Between a motor's sensor drum and its encoder we need a sealed housing for the shaft coupling. Zero is the drum's rear face on the shaft axis, plus toward the tail.

The drum has a 116 bore, open for at least 7 mm, and is about 121 across at the joint. Four M5 screws on a 98 circle, at 45° and every 90°, clamp both to the motor from the tail side with 5 kN each; their heads are 8.5 across and sit on copper sealing rings, 9 across and 1 thick.

The encoder's flange sits at +40 and has a bore of 52, 7 deep, with three M4 set screws pointing inward 3.5 mm from its front face. It must turn for adjustment, then be locked and drawn tight against a seal by those screws alone.

The coupling is 25 across, from +16 to +42. A hand key must reach its clamp screw at +20 from the side, through an opening that can be sealed. Coolant spray; 2,000 a year.

The hard part is the joint that turns, locks and seals with three radial screws. A neck, 51.96 across and 6.9 high, centres the encoder's flange. An undercut cone of 20° is turned into it, narrowest toward the root. Set screws pressed onto it slide rootward and pull the flange down. An O-ring groove in the neck's end face lies inside the screws, so their holes need no seal.

The body is die cast in A380 and turned from both sides, so that spigot and neck agree. Its wall is 4 mm. The flange is 6 mm thick and 120 across.

The M5 heads sit partly within the body's outline, so flutes 10.5 wide run down its side for heads and key. They leave about 2.4 mm of wall. Twelve ribs stand between them. The M5 holes open into the housing, inside the spigot's O-ring, so the copper rings under the heads must seal them.

At +21 a Pg9 thread takes a blanking plug on an 18 mm spot face. A boss inside thickens the wall there to more than 5 mm of thread.

CAD program (CadQuery, mm):

```python
"""Adapter."""

import math
import cadquery as cq

SLIP, WIDE_SLIP = 0.04, 0.12  # clearance of a spigot, off its diameter: up to 100 across, and above
LEAD_IN = 0.5
STOCK = 0.6  # machining stock on die castings
DRAFT, CORE_DRAFT = 1.5, 2
CLEAR = {4: 4.5, 3: 3.4, 5: 5.5, 6: 6.6, 8: 9}
GLAND_DEEP = 1.6
GLAND_WIDE = 2.8
TAIL_SPIGOT_L = 6
TIE_R = 49
TIE_ANGLES = range(45, 360, 90)
DRUM_SEATS = (124, 116)
ADAPTER_L = 40
ADAPTER_FLANGE_D, ADAPTER_FLANGE_T, ADAPTER_D, ADAPTER_RIB_R = 120, 6, 91, 54.5
ADAPTER_WALL, NECK_D, NECK_BORE, NECK_L = 4, 52, 38, 6.9
DOVETAIL, DOVETAIL_ANGLE = (1.6, 6), 20  # from and to, on the neck
FACE_RING, FACE_CORD, FACE_GROOVE = 43, 1.5, (2, 1.1)  # in the neck's end, inside the set screws
FLUTE_D = 10.5
PLUG_Z, PLUG_ANGLE, PLUG_SEAT_R, PLUG_SEAT_D = 21, 15, 43.5, 18
PLUG_THREAD = 15.2


def lean(length, angle=DRAFT):
    return length * math.tan(math.radians(angle))


def polar(r, angles):
    return [(r * math.cos(math.radians(a)), r * math.sin(math.radians(a))) for a in angles]


def radial(angle, r, z):
    """The plane that faces outward at this angle and radius, with its x along the axis."""
    (x, y), = polar(1, [angle])
    return cq.Plane(origin=(r * x, r * y, z), xDir=(0, 0, 1), normal=(x, y, 0))


def outline(*points):
    """A closed sketch through points; a third number rounds that corner."""
    corners = [p[:2] for p in points]
    sketch = cq.Sketch().polygon(corners + corners[:1])
    for p in points:
        if len(p) > 2:
            sketch = sketch.reset().vertices(cq.selectors.NearestToPointSelector((p[0], p[1], 0))).fillet(p[2])
    return cq.Workplane("XZ").placeSketch(sketch.reset())


def slab(side, width):
    """A plate with this side view, centred on the XZ plane."""
    return outline(*side).extrude(width).translate((0, width / 2, 0))


def spigot(d, root, end):
    """From the shoulder to the end of a spigot: its O-ring groove and its lead-in."""
    r, way, middle = (d - (SLIP if d <= 100 else WIDE_SLIP)) / 2, math.copysign(1, end - root), (root + end) / 2
    near, far, floor = middle - way * GLAND_WIDE / 2, middle + way * GLAND_WIDE / 2, d / 2 - GLAND_DEEP
    return [(r, root), (r, near), (floor, near), (floor, far), (r, far), (r, end - way * LEAD_IN), (r - LEAD_IN, end)]


def rib(side, thickness, draft=DRAFT):
    """A drafted rib along +x with this side view, as thick as given at its lowest edge."""
    xs, zs = zip(*side)
    return (
        cq.Workplane("XY", origin=((min(xs) + max(xs)) / 2, 0, min(zs)))
        .rect(max(xs) - min(xs) + 10, thickness)
        .extrude(max(zs) - min(zs) + 1, taper=draft)
        .intersect(slab(side, 2 * thickness))
    )


def turn(body, angle):
    return body.rotate((0, 0, 0), (0, 0, 1), angle)


def plug_boss(inside, roof):
    """A flat inside the adapter's wall that gives the plug its length of thread."""
    side = [(inside - 3, 1), (inside + 1, 1), (inside + 1, roof + 1), (inside - 3 - lean(roof, CORE_DRAFT), roof + 1)]
    return slab(side, 2 * inside).intersect(cq.Workplane("XY").circle(inside + 0.5).extrude(ADAPTER_L))


def cast_adapter():
    s, r, flange, collar = STOCK, ADAPTER_D / 2, ADAPTER_FLANGE_D / 2 + STOCK, DRUM_SEATS[1] / 2 + STOCK
    t, end, roof = ADAPTER_FLANGE_T, ADAPTER_L + STOCK, ADAPTER_L - ADAPTER_WALL
    slim, inside = r - lean(ADAPTER_L - t), r - ADAPTER_WALL
    casting = outline(
        (flange, -s), (flange - 0.2, t), (r, t, 1), (slim, end), (NECK_D / 2 + s + 0.2, end), (NECK_D / 2 + s, end + NECK_L), (NECK_BORE / 2 + 0.5, end + NECK_L),
        (NECK_BORE / 2, roof), (inside - lean(roof, CORE_DRAFT), roof, 2), (inside, 1, 1), (collar - 5, 1, 1), (collar - 4.5, -TAIL_SPIGOT_L - s), (collar - 0.2, -TAIL_SPIGOT_L - s), (collar, -s),
    ).revolve(360, (0, 0), (0, 1))
    fin = [(inside + 2, t - 1), (ADAPTER_RIB_R, t - 1), (ADAPTER_RIB_R - 0.1, t + 0.5), (slim - 0.1, ADAPTER_L), (inside + 2, ADAPTER_L)]
    for angle in range(0, 360, 30):
        casting = casting.union(turn(rib(fin, 6.5 if angle == 90 else 3.5, 1), angle))
    # the plug's pad, and its boss inside
    pad = [(inside + 1.5, t - 1), (r + 0.5, t - 1), (slim + 0.6, ADAPTER_L - 2), (inside + 1.5, ADAPTER_L - 2)]
    casting = casting.union(turn(rib(pad, 24), PLUG_ANGLE)).union(turn(plug_boss(inside, roof), PLUG_ANGLE))
    flute = cq.Solid.makeCone(FLUTE_D / 2, FLUTE_D / 2 + lean(end - t), end - t)
    flutes = (
        cq.Workplane("XY", origin=(0, 0, t))
        .pushPoints(polar(TIE_R, TIE_ANGLES))
        .eachpoint(lambda loc: flute.moved(loc), True)
    )
    return casting.cut(flutes)


def dovetail_r(z):
    return (NECK_D - SLIP) / 2 - lean(DOVETAIL[1] - z, DOVETAIL_ANGLE)


def neck_profile():
    """The adapter's neck, from its root to its end. The set screws bear on its dovetail, and so draw the flange onto its O-ring."""
    r, (near, far) = (NECK_D - SLIP) / 2, DOVETAIL
    points = [(r, 0), (r, near - LEAD_IN), (dovetail_r(near), near), (r, far), (r, NECK_L - LEAD_IN), (r - LEAD_IN, NECK_L)]
    return [(x, ADAPTER_L + z) for x, z in points]


r, end = ADAPTER_FLANGE_D / 2, ADAPTER_L + NECK_L
machined = outline(
    (0, -TAIL_SPIGOT_L), *spigot(DRUM_SEATS[1], 0, -TAIL_SPIGOT_L)[::-1], (r, 0), (r, ADAPTER_L), *neck_profile(), (0, end)
).revolve(360, (0, 0), (0, 1))
adapter = cast_adapter().intersect(machined)

middle = (FACE_RING + FACE_CORD) / 2
adapter = adapter.cut(
    cq.Workplane("XY", origin=(0, 0, end - FACE_GROOVE[1]))
    .circle(middle + FACE_GROOVE[0] / 2)
    .circle(middle - FACE_GROOVE[0] / 2)
    .extrude(FACE_GROOVE[1])
)

adapter = adapter.cut(
    cq.Workplane("XY", origin=(0, 0, -TAIL_SPIGOT_L - 1))
    .pushPoints(polar(TIE_R, TIE_ANGLES))
    .circle(CLEAR[5] / 2)
    .extrude(end + TAIL_SPIGOT_L + 2)
)

plug = radial(PLUG_ANGLE, PLUG_SEAT_R, PLUG_Z)
adapter = adapter.cut(cq.Workplane(plug).circle(PLUG_SEAT_D / 2).extrude(5))
adapter = adapter.cut(cq.Workplane(plug).circle(PLUG_THREAD / 2).extrude(-10))

result = adapter
```
